- Holds two sealed angular-contact bearings, 12 x 28 x 8 mm each, in the housing at the driven end of a ball screw.
- The housing's face is 34 mm wide around a 28 mm bore. The outer ring lies 2 mm below that face. Four M3 threads, 7 mm deep, stand on a 26 mm square.
- The outer ring's end face runs from about 23 to 28 mm diameter. The inner ring, 17 mm across, turns, as does a 16 mm spacer that comes out through the retainer.
- A locknut whose corners sweep 23 mm turns 6 mm in front of the housing's face.
- Axial load on the outer ring: 1.4 kN, 4.2 kN at peak.
- Workshop air with chips; 60 a year.

It must bear on the outer ring before it meets the housing, or the bearings could shift. So a spigot 2.5 mm long reaches the ring, 2 mm down, and leaves a 0.5 mm gap under the plate. The screws then clamp the ring and nothing else. The spigot is 27.95 mm across, an easy fit in the bore.

The 22 mm hole leaves most of the ring's end face supported and clears the 16 mm spacer by 3 mm all round.

The plate is 5 mm thick. With the gap it ends 5.5 mm from the housing, 0.5 mm short of the locknut. The M3 heads are sunk 3 mm, and 2 mm of metal stays under them. That is thin, so I choose C45 steel, milled in two set-ups and blackened.

At peak each screw's share is 4,200 / 4 = 1,050 N. Its preload must be higher, or the ring comes loose. Tightened to 1.2 N m, an M3 screw of class 8.8 pulls with about 1.2 / (0.2 x 0.003) = 2,000 N, or 398 MPa on its 5.03 mm² section. It yields at 640 MPa, so the screws hold and the ring stays clamped.

The part in CadQuery (millimetres):

```python
"""Bearing retainer. The plate's underside is at z = 0, 0.5 mm in front of the housing's face; the spigot points down into the bore."""

import cadquery as cq


def grid(xs, ys):
    return [(x, y) for y in ys for x in xs]


def both(size):
    return (-size, size)


def square(side):
    return grid(both(side / 2), both(side / 2))


CLEARANCE = {3: 3.4, 4: 4.5, 5: 5.5, 6: 6.6, 8: 9}
COUNTERBORE = {3: 6, 5: 9.5, 6: 11}
LEAD_IN = 0.5  # chamfer of bores, spigots and shaft ends
SPIGOT_PLAY = 0.05
SUPPORT_CROWN_W = 34
SUPPORT_THROAT = 22
THRUST_BEARING = (12, 28, 8)
RETAINER_T = 5
RETAINER_SPIGOT = 2.5
RETAINER_R = 2
RETAINER_SINK = 3
RETAINER_HOLES = square(26)


def spigot(seat_d, length):
    """Stands down from z = 0, with its play and lead-in."""
    d = seat_d - SPIGOT_PLAY
    return (
        cq.Workplane("XY")
        .circle(d / 2)
        .extrude(-length)
        .faces("<Z")
        .edges()
        .chamfer(LEAD_IN)
    )


retainer = (
    cq.Workplane("XY")
    .box(SUPPORT_CROWN_W, SUPPORT_CROWN_W, RETAINER_T, centered=(True, True, False))
    .edges("|Z")
    .fillet(RETAINER_R)
    .union(spigot(THRUST_BEARING[1], RETAINER_SPIGOT))
    .faces(">Z")
    .workplane(origin=(0, 0, RETAINER_T))
    .hole(SUPPORT_THROAT)
    .faces(">Z")
    .workplane(origin=(0, 0, RETAINER_T))
    .pushPoints(RETAINER_HOLES)
    .cboreHole(CLEARANCE[3], COUNTERBORE[3], RETAINER_SINK)
)

result = retainer
```
